This upright shaft turns one door leaf of a luggage robot and ties the leaf's two arms together. Heights from the lower arm's underside: lower arm 0 to 10 mm, lower bearing 16 to 21, upper bearing 641 to 646, upper arm 652 to 662, motor coupling 664 to 688, bored for the shaft up to 676. Arms and coupling have 12 mm bores and are held by 4 mm cross pins at 5, 657 and 670, the bearings are 12 x 21 x 5 and the lower one carries the door. Between the bearings the shaft has to slide sideways into 16 mm slots. Only the upper arm is latched, so a 50 N tug at the leaf's foot, 170 mm from the axis, must not move it by more than 4 mm through twist; 1,000 a year.

Twist settles the diameter. The tug puts 50 × 0.17 = 8.5 N m between the arms, 652 mm apart. A 12 mm bar would let the leaf's foot move 6.2 mm; 14 mm bar with 12 mm ends gives 3.5, and it still passes the 16 mm slots with 1 mm on each side.

So I take drawn 14 mm bar in stainless 303, which turns well and needs no coating, and turn only a journal on each end, 22 mm long below and 34.5 above. Their shoulders lie 620 mm apart. The lower one rests on its bearing, so the door's weight goes down there.

Each journal is 12.005 mm where the bearing is pressed on, and 11.97 beyond, so that bearing, arm and coupling slide on easily. Three reamed 4 mm holes take the pins. There the 12 mm section sees about 35 MPa in shear.

CAD program (CadQuery, mm):

```python
"""Door shaft. It stands on z = 0, which lies 1 mm below the lower arm's underside.
The heights named _Z and SHAFT_FOOT count from the ground under the robot."""

import cadquery as cq

DOOR_ARM_Z, DOOR_ARM_T = (235, 887), 10
BEARING_6801 = (12, 21, 5)
SEAT_PRESS = 0.01
SEAT_SLIDE = 0.03
SHAFT_D = 14
SPACER_H = 6
CROSS_PIN = (4, 22)
COUPLING_H = 24
MOTOR_SHELF_Z = 926

COUPLING_Z = MOTOR_SHELF_Z - 3 - COUPLING_H
SHAFT_FOOT = DOOR_ARM_Z[0] - 1
SHAFT_L = COUPLING_Z + COUPLING_H / 2 - 0.5 - SHAFT_FOOT
PIN_Z = [*[z + DOOR_ARM_T / 2 for z in DOOR_ARM_Z], COUPLING_Z + COUPLING_H / 4]
DOOR_BEARING_Z = (DOOR_ARM_Z[0] + DOOR_ARM_T + SPACER_H, DOOR_ARM_Z[1] - SPACER_H - BEARING_6801[2])
JOURNALS = (DOOR_BEARING_Z[0] + BEARING_6801[2] - SHAFT_FOOT, SHAFT_FOOT + SHAFT_L - DOOR_BEARING_Z[1])


def turned(profile):
    """A piece from its half section, as (diameter, height)."""
    return (
        cq.Workplane("XZ")
        .polyline([(d / 2, z) for d, z in profile])
        .close()
        .revolve(360, (0, 0, 0), (0, 1, 0))
    )


def door_shaft_end(length):
    """From the end to the shoulder: a sliding seat for arm and coupling, then the bearing's tight one."""
    bore_d, _, width = BEARING_6801
    slide, tight = bore_d - SEAT_SLIDE, bore_d + SEAT_PRESS / 2
    return [
        (slide - 2, 0),
        (slide, 1),
        (slide, length - width - 1),
        (tight, length - width - 0.5),
        (tight, length),
        (SHAFT_D - 0.4, length),
        (SHAFT_D, length + 0.2),
    ]


def make_door_shaft():
    lower, upper = map(door_shaft_end, JOURNALS)
    shaft = turned([(0, 0), *lower, *[(d, SHAFT_L - z) for d, z in reversed(upper)], (0, SHAFT_L)])
    pin_holes = (
        cq.Workplane("XZ")
        .pushPoints([(0, z - SHAFT_FOOT) for z in PIN_Z])
        .circle(CROSS_PIN[0] / 2)
        .extrude(SHAFT_D / 2, both=True)
    )
    return shaft.cut(pin_holes)


result = make_door_shaft()
```
